- Covers the charge socket of a pool robot. The socket is watertight by itself; the cap keeps pool water off its contacts.
- Datum: the socket's axis, at the face of the lid that carries it.
- Round the socket stands a collar: 17 mm bore, 21 mm outside, 6 mm high. The socket's 12 mm flange fills its middle up to 2.8 mm.
- A peg, 2.4 mm across and 2.8 mm high, stands 16.2 mm toward the tail, to keep the cap from getting lost.
- The frame round it leaves a D-shaped opening: 14.7 mm radius, straight at 12.2 mm toward the nose, its top 11 mm above the lid at the axis, 9 mm at the tail and 12 mm at the nose. At the tail there is 3 mm under the frame, in a notch of the robot's shell that is 9.2 mm wide and ends 19.4 mm from the axis.
- Opened with one wet finger, to at least 90°, for every charge.
- Sun and chlorinated water; 20,000 a year.

It has to stretch, fold and seal for years in sun and chlorine, so it is one pressed silicone piece.

A 2 mm plate fills the D-shaped opening and lies on the collar. Below it a ring-shaped plug, 17.4 mm across, squeezes into the 17 mm bore. It is hollow, so it gives easily and passes down round the socket's flange. Its end is tapered to find the bore.

A strap 8 mm wide and 1.4 mm thick drops from the tail edge, runs under the frame and grips the peg with a hole 0.3 mm too small. The strap is the hinge. Every opening pulls on its inner corners at the plate and at the foot, and silicone tears from sharp corners, so both have a 1 mm round.

At the nose the plate lies 4 mm below the frame's top, too deep for a wet finger. A 24 mm wide tab therefore rises to 14.5 mm and hooks over, giving the finger a lip to pull.

CAD program (CadQuery, mm):

```python
"""Port cap, in the robot's coordinates: z is up and the tail lies toward -x. The brief's datum is at x = PORT_X, y = 0, z = DOME_TOP."""

import cadquery as cq

WINDOW = (-32, 35, 14.5)
PORT_X, PORT_CAP_END, PORT_CAP_TOP, PORT_CAP_T, CAP_TAB_TOP = -47, -35, 181, 2, 187.5
COLLAR_BORE = 17
STRAP_X, STRAP_W, STRAP_T, STRAP_PEG_X, STRAP_PEG_D = -60, 8, 1.4, -63.2, 2.4  # the cap's strap is held by a peg under the frame
STRAP_COVE = 1  # the strap's inner corners, which every opening pulls on
DOME_TOP = 173  # the face of the lid, on which the strap's foot lies


def port_outline(shrink, z):
    half = WINDOW[2] - shrink
    return (
        cq.Workplane("XY", origin=(0, 0, z))
        .moveTo(PORT_X, half)
        .threePointArc((PORT_X - half, 0), (PORT_X, -half))
        .lineTo(PORT_CAP_END - shrink, -half)
        .lineTo(PORT_CAP_END - shrink, half)
        .close()
    )


# The socket is watertight by itself; the cap keeps the water off its contacts
under, plug, tab = PORT_CAP_TOP - PORT_CAP_T, COLLAR_BORE / 2 + 0.2, PORT_CAP_END - 0.8
front, back, end = STRAP_X + STRAP_T / 2, STRAP_X - STRAP_T / 2, STRAP_PEG_X - 2.6
# The strap's top reaches into the plate, so that its corner there can be rounded like the one at the foot
strap = (
    cq.Workplane("XZ")
    .polyline([(front + STRAP_COVE + 0.5, under), (front + STRAP_COVE + 0.5, under + 1), (STRAP_X, under + 1), (STRAP_X, under), (back, under),
               (back, DOME_TOP + STRAP_T), (end, DOME_TOP + STRAP_T), (end, DOME_TOP), (front, DOME_TOP), (front, under)])
    .close()
    .extrude(STRAP_W / 2, both=True)
    .edges(
        cq.selectors.NearestToPointSelector((front, 0, under))
        + cq.selectors.NearestToPointSelector((back, 0, DOME_TOP + STRAP_T))
    )
    .fillet(STRAP_COVE)
)
plug_ring = (
    cq.Workplane("XZ", origin=(PORT_X, 0, 0))
    .polyline([(plug - 1.8, under), (plug, under), (plug, under - 2.4), (plug - 0.7, under - 3.4), (plug - 1.8, under - 3.4)])
    .close()
    .revolve(360, (0, 0), (0, 1))
)
finger_tab = (
    cq.Workplane("XZ")
    .polyline([(tab, under), (tab, CAP_TAB_TOP - 1), (tab - 1, CAP_TAB_TOP), (tab - 5.5, CAP_TAB_TOP), (tab - 5.5, CAP_TAB_TOP - 1.5),
               (tab - 2.6, CAP_TAB_TOP - 2), (tab - 2.6, under)])
    .close()
    .extrude(12, both=True)
)
peg_hole = cq.Workplane("XY", origin=(STRAP_PEG_X, 0, DOME_TOP)).circle((STRAP_PEG_D - 0.3) / 2).extrude(STRAP_T)

cap = (
    port_outline(0.3, under)
    .extrude(PORT_CAP_T, taper=1)
    .union(plug_ring)
    .union(finger_tab)
    .union(strap)
    .cut(peg_hole)
)

result = cap
```
